A mower wheel is held by one centre screw at the bottom of a round recess. The cap closes that recess against grass and comes off for service. Datum: the recess's floor, on the wheel's axis, mm.

- Recess: 46 diameter, mouth at 3.7 with a 0.8 chamfer.
- Three catches in its wall, evenly spaced, each 14 degrees long, stand 0.4 inward. Their undersides are at 1.5.
- Screw head and washer: 15 diameter, 4 high.
- The cap may stand up to 15 above the floor.
- Push in by hand, prise out, many times.
- Wet grass, frost and sun.
- 8,000 a year.

Snapping in and out many times asks for a material that yields without cracking, so the cap is polypropylene, 1.6 mm thick. It has to be an impact copolymer with a UV stabiliser, since plain polypropylene turns brittle in frost and in the sun.

It is a shallow dome, 8.2 mm high, with a short skirt that stands on the recess's floor. The inside clears the screw head by more than 2 mm, and but for its notch the smooth dome gives grass no edge to cling to.

Round the skirt's foot runs a bead of 45.9 mm diameter. The catches leave 45.2 mm, so it hooks under them by 0.35 mm. The bead goes all the way round, so the cap fits at any angle, yet only three short stretches have to bend. A slope below the bead leads it past the catches. A square upper edge would have to lie some 0.02 mm under them, and two mouldings can't hold such a gap: a little more height and the bead doesn't get under the catches, a little less and the cap rattles.

With a square edge and a plain dome the cap also couldn't be prised out: the edge would lock under the flat catches, and a blade would find nothing to lift. Two features let it out:

- The bead's upper edge is a slope of 45 degrees, from 1.3 above the floor at the full 45.9 diameter to 1.7 at the skirt. It slides out past the catches, and bears on their edges with a squeeze of 0.15 mm. Where the two mouldings are out by 0.1 mm together, 0.05 to 0.25 mm of it is left, so the cap doesn't rattle.
- A notch 8 mm wide is cut into the cap's edge, inward to 19.5 from the axis and down to 1.9 above the floor. A 1 mm screwdriver blade reaches under the dome there and levers on the recess's mouth. The opening is less than 2 mm high, but thin clippings would still pass it. So a straight rib 1 mm thick runs under the dome behind the notch, from skirt to skirt, with its outer face 17 from the axis and its foot 0.2 above the floor. Some wet still gets in, and grass can lodge in the notch, but the rib keeps it from the screw. The cap goes in best with the notch midway between two catches, where neither the low skirt under the notch nor the rib's ends have to bend.

The form parts at the bead, and in the notch the halves shut on each other along a slope, so the mould is two plain halves.

The model, in build123d:

```python
"""Wheel cap. Its axis is z, its outside faces +z, and the recess's floor is at z = 52.8."""

from build123d import *

WEB_Y, WHEEL_CAP_D, WHEEL_CAP_Y, WHEEL_CAP_TOP = 49.3, 46, 56.5, 61
WEB_TOP = WEB_Y + 3.5
CATCH_Y = WEB_TOP + 1.5
BARB = 0.4
BEAD_Y = CATCH_Y - 0.2  # the bead's upper slope starts here; it overlaps the catches' edges by 0.15, and the skirt yields by that
NOTCH_W, NOTCH_FROM, NOTCH_Y = 8, 19.5, WEB_TOP + 1.9
RIB_T, RIB_FACE, RIB_Y, RIB_DRAFT = 1, 17, WEB_TOP + 0.2, 0.6
ABOVE_Y = WEB_TOP + 5.5  # clear of the dome's edge; notch and rib are drawn from here down, and narrow for the mould
down = Plane((0, 0, ABOVE_Y), x_dir=(1, 0, 0), z_dir=(0, 0, -1))

r, wall = WHEEL_CAP_D / 2 - BARB - 0.05, 1.6
with BuildPart() as cap:
    with BuildSketch(Plane.XZ):
        with BuildLine():
            Polyline((r - wall, WHEEL_CAP_Y - 1.2), (r - wall, WEB_TOP), (r, WEB_TOP), (r + BARB, WEB_TOP + 0.9), (r + BARB, BEAD_Y), (r, BEAD_Y + BARB),
                     (r, WHEEL_CAP_Y - 0.8), (r - 0.5, WHEEL_CAP_Y + 0.2))
            TangentArc((0, WHEEL_CAP_TOP), (r - 0.5, WHEEL_CAP_Y + 0.2), tangent=(1, 0))
            Line((0, WHEEL_CAP_TOP), (0, WHEEL_CAP_TOP - wall))
            TangentArc((0, WHEEL_CAP_TOP - wall), (r - wall, WHEEL_CAP_Y - 1.2), tangent=(1, 0))
        make_face()
    revolve(axis=Axis.Z)
    # A rib behind the notch keeps grass from the screw; a sphere within the dome's wall trims its top
    with BuildPart():
        with BuildSketch(down):
            with Locations((0, RIB_FACE - RIB_T / 2)):
                Rectangle(28, RIB_T)
        extrude(amount=ABOVE_Y - RIB_Y, taper=RIB_DRAFT)
        with Locations((0, 0, WHEEL_CAP_TOP - wall / 2 - 57)):
            Sphere(57, mode=Mode.INTERSECT)
    # A notch lets a screwdriver under the dome
    with BuildSketch(down):
        with Locations((0, NOTCH_FROM + 2)):
            Rectangle(NOTCH_W, 4)
    extrude(amount=ABOVE_Y - NOTCH_Y, taper=RIB_DRAFT, mode=Mode.SUBTRACT)

result = cap.part
```
